Cold isobutane vapour, about 0.5 g/s at 0.6 bar, has to return from a refrigerator's accumulator to its compressor, which shakes on rubber mounts. With x from the cabinet's middle, y back from its front and z from the floor, the line starts downwards from a 6.35 mm socket at x = -200, y = 487, z = 940, passes the compressor bay's roof at z = 245 through a sealed 25 mm hole centred on x = -206, y = 487, and enters the compressor's stub from above at x = -118, y = 437, ending at z = 165. Over its upright run a 2 mm capillary is soldered to it to give up heat; in the bay it may use x = -290 to -100, y = 380 to 500 and z = 80 to 240, and 300,000 lines are built each year.

The line must solder to the capillary, braze to the compressor and flex, and copper does all three. It is 6.35 mm across with a 0.75 mm wall, bent in one piece. In the 4.85 mm bore the vapour runs at about 20 m/s and loses roughly 0.02 bar, which is small beside 0.6 bar.

The upright run is straight from z = 940 to the first bend near z = 120. That leaves plenty of length for the capillary to lie against.

A short direct link to the stub would pass the compressor's shaking to the joints. So the line drops to z = 100, comes forward 60 mm, climbs to z = 220, crosses over and enters the stub from above. This loop can bend and twist in each direction.

All bends have one radius, 20 mm or about three diameters, so that one tool makes them without flattening the tube.

The model, in OpenSCAD:

```openscad
// Suction line.

$fn = 96;

PUMP_Y = 437;
STUB_X = 118;
STUB_Z = 175;
SUCTION_TUBE = [6.35, 0.75, 20];  // diameter, wall, bend radius
SOCKET = 10;
RISER_Y = 487;
SUCTION_X = -200;
RETURN_END = 1020;
ACCUMULATOR_L = 100;

eps = 0.01;

function suction_path() =
    let (x = SUCTION_X + 15, y = PUMP_Y - 10, low = STUB_Z - 75, high = STUB_Z + 45)
    [
        [SUCTION_X, RISER_Y, RETURN_END + 2 * SOCKET - ACCUMULATOR_L],
        [SUCTION_X, RISER_Y, low],
        [x, y, low],
        [x, y, high],
        [-STUB_X, PUMP_Y, high],
        [-STUB_X, PUMP_Y, STUB_Z - SOCKET]
    ];

function unit(v) = v / norm(v);

// Straight rod from a to b.
module leg(a, b, d) {
    v = b - a;
    translate(a)
        rotate([0, acos(v.z / norm(v)), atan2(v.y, v.x)])
            cylinder(d = d, h = norm(v));
}

// Right-angled bend at corner p, between the unit directions u and v of its legs.
module bend(p, u, v, d, radius) {
    c = p + radius * (u + v);
    w = cross(v, u);
    multmatrix([
        [-v.x, -u.x, w.x, c.x],
        [-v.y, -u.y, w.y, c.y],
        [-v.z, -u.z, w.z, c.z],
        [0, 0, 0, 1]
    ])
        rotate_extrude(angle = 90)
            translate([radius, 0])
                circle(d = d);
}

// Solid rod along the points, lengthened by extra at both ends.
module rod(points, d, radius, extra = 0) {
    last = len(points) - 1;
    for (i = [0 : last - 1]) {
        u = unit(points[i + 1] - points[i]);
        leg(points[i] + u * (i == 0 ? -extra : radius - eps),
            points[i + 1] - u * (i == last - 1 ? -extra : radius - eps),
            d);
    }
    for (i = [1 : last - 1])
        bend(points[i],
             unit(points[i - 1] - points[i]),
             unit(points[i + 1] - points[i]),
             d, radius);
}

// Tube along the points.
module tube(points, d, wall, radius) {
    difference() {
        rod(points, d, radius);
        rod(points, d - 2 * wall, radius, extra = 1);
    }
}

tube(suction_path(), SUCTION_TUBE[0], SUCTION_TUBE[1], SUCTION_TUBE[2]);
```
